We need 120 pivots a year for the wrist of a hand-guided arm, on which a tool hangs with 1 kN and a tipping moment of 260 N m. Heights are from the forearm's middle: two 32008 bearings, 40 mm bore, have their outer faces at +52 and −33, and a KM8 lock nut (M40 × 1.5, 9 high) with its tab washer closes the stack above. Below the bearings a brake drum, 28 high, is centred at −95.3 and passes on 25 N m through an 8 × 7 × 18 key; a 12.7 mm flange with a 40 mm bore is welded on with its underside at −156, and the tool's own flange, also bored 40, must centre beneath it.

One lock nut can hold everything if the parts stack against a shoulder. So the stem is 39.98 mm from the thread down to −109.3, where a 48 mm neck supports the drum. Drum, spacer and bearings slide on from above, by hand, and the nut sets the play.

The tipping moment stays constant down to the tool, so the weakest section is at the drum's keyseat. It keeps about 5,760 mm³, and 260 N m gives 45 MPa there. S355 carries that easily and also welds well to the flange.

The neck ends on the flange, and a 39.95 mm pilot goes through its bore and 5 mm beyond, where it centres the tool. The thread has a relief behind it and a 7 mm slot for the washer's tab. I turn the spindle from bar and grind the bearing seat.

CAD program (build123d, mm):

```python
"""Wrist spindle."""

from build123d import *

INCH = 25.4
T13 = 12.7
LEAD = 0.5
CENTRE_HOLE = 6
SLIP, RUN = 0.02, 0.05  # taken off a shaft that is pushed in, and off one that runs
TAB_WASHERS = {80: (95, 112, 1.75, 10, 3.5), 60: (73, 86, 1.5, 8, 2.5), 40: (50, 62, 1.25, 6, 2.5)}  # DIN 5406 by thread: ring, over the tabs, thickness, inner tab's width and depth
RELIEF = 4  # behind a lock nut's thread
PILOT_L = 5
FORE_H = 3.25 * INCH
BRAKE_UP = 54
DRUM_Z = FORE_H / 2 + BRAKE_UP
WRIST_BEARING, WRIST_SEAL, WRIST_NUT = (40, 68, 19, 14.5), (48, 68, 8), (40, 1.5, 58, 9)  # 32008 X, KM8
WRIST_HUB = dict(d=3.25 * INCH, ends=(-45, 52), cups=(-14, 33), screws=75)
WRIST_DRUM_H = 28
WRIST_NECK = 34
KEY = (8, 7, 18, 4)  # DIN 6885 A: width, height, length, depth in the shaft
TOP_PILOT = 40
DOWN = (Align.CENTER, Align.CENTER, Align.MAX)
CUT = Mode.SUBTRACT


def half_section(points):
    """The (r, z) section of a turned piece; a third number chamfers that corner, or rounds it if negative."""
    with BuildSketch() as sketch:
        Polygon(*[p[:2] for p in points], align=None)
        for r, z, *c in points:
            if c:
                (chamfer if c[0] > 0 else fillet)(sketch.vertices().sort_by_distance((r, z, 0))[0], abs(c[0]))
    return Plane.XZ * sketch.sketch


def centre_holes(*places):
    with Locations(*places):
        Cone(0, CENTRE_HOLE / 2, CENTRE_HOLE / 2, align=DOWN, mode=CUT)


def journal_d(bearing):
    """g6: the cones go on by hand, and the lock nut sets them by feel."""
    return bearing[0] - SLIP


def keyseat(r, z0, z1, width, depth):
    """A round-ended slot on the +x side of a shaft."""
    with BuildSketch(Plane.YZ.offset(r - depth)) as sketch:
        with Locations((0, (z0 + z1) / 2)):
            SlotOverall(z1 - z0, width, rotation=90)
    extrude(sketch.sketch, depth + 1, mode=CUT)


def tab_t(nut):
    return TAB_WASHERS[nut[0]][2]


def tab_slot(nut, r, z0, z1):
    """Takes the inner tab of the nut's DIN 5406 washer."""
    wide, deep = TAB_WASHERS[nut[0]][3:]
    keyseat(r, z0, z1, wide + 1, deep + 0.5)


def threaded_end(nut, cone_face):
    """Heights of a spindle's tip, of its thread's end and of the relief's end, under a cone's face."""
    return cone_face - tab_t(nut) - nut[3] - 2, cone_face + 1, cone_face + 1 + RELIEF


def threaded_stem(nut, tip, end, relief):
    """The section of a lock nut's thread and its relief."""
    r, root = nut[0] / 2, nut[0] / 2 - 0.8 * nut[1]
    return [(r, tip, 0.8 * nut[1]), (r, end), (root, end), (root, relief)]


WRIST_FACE = WRIST_HUB["cups"][1] + WRIST_BEARING[2]
WRIST_FLANGE_Z = -DRUM_Z - WRIST_DRUM_H / 2 - WRIST_NECK - T13

r, neck, seat = journal_d(WRIST_BEARING) / 2, WRIST_SEAL[0] / 2, -DRUM_Z - WRIST_DRUM_H / 2
tip, end, relief = (-z for z in threaded_end(WRIST_NUT, -WRIST_FACE))
low, high, pilot = WRIST_FLANGE_Z, WRIST_FLANGE_Z + T13, (TOP_PILOT - RUN) / 2
with BuildPart() as part:
    revolve(half_section([(0, low - PILOT_L), (pilot, low - PILOT_L, 1), (pilot, high), (neck, high), (neck, seat, LEAD), (r, seat),
                          (r, relief), *threaded_stem(WRIST_NUT, tip, end, relief)[::-1], (0, tip)]), Axis.Z)
    centre_holes(Pos(0, 0, tip))
    tab_slot(WRIST_NUT, r, relief + 0.5, tip + 10)
    keyseat(r, -DRUM_Z - KEY[2] / 2, -DRUM_Z + KEY[2] / 2, KEY[0], KEY[3])

result = part.part
```
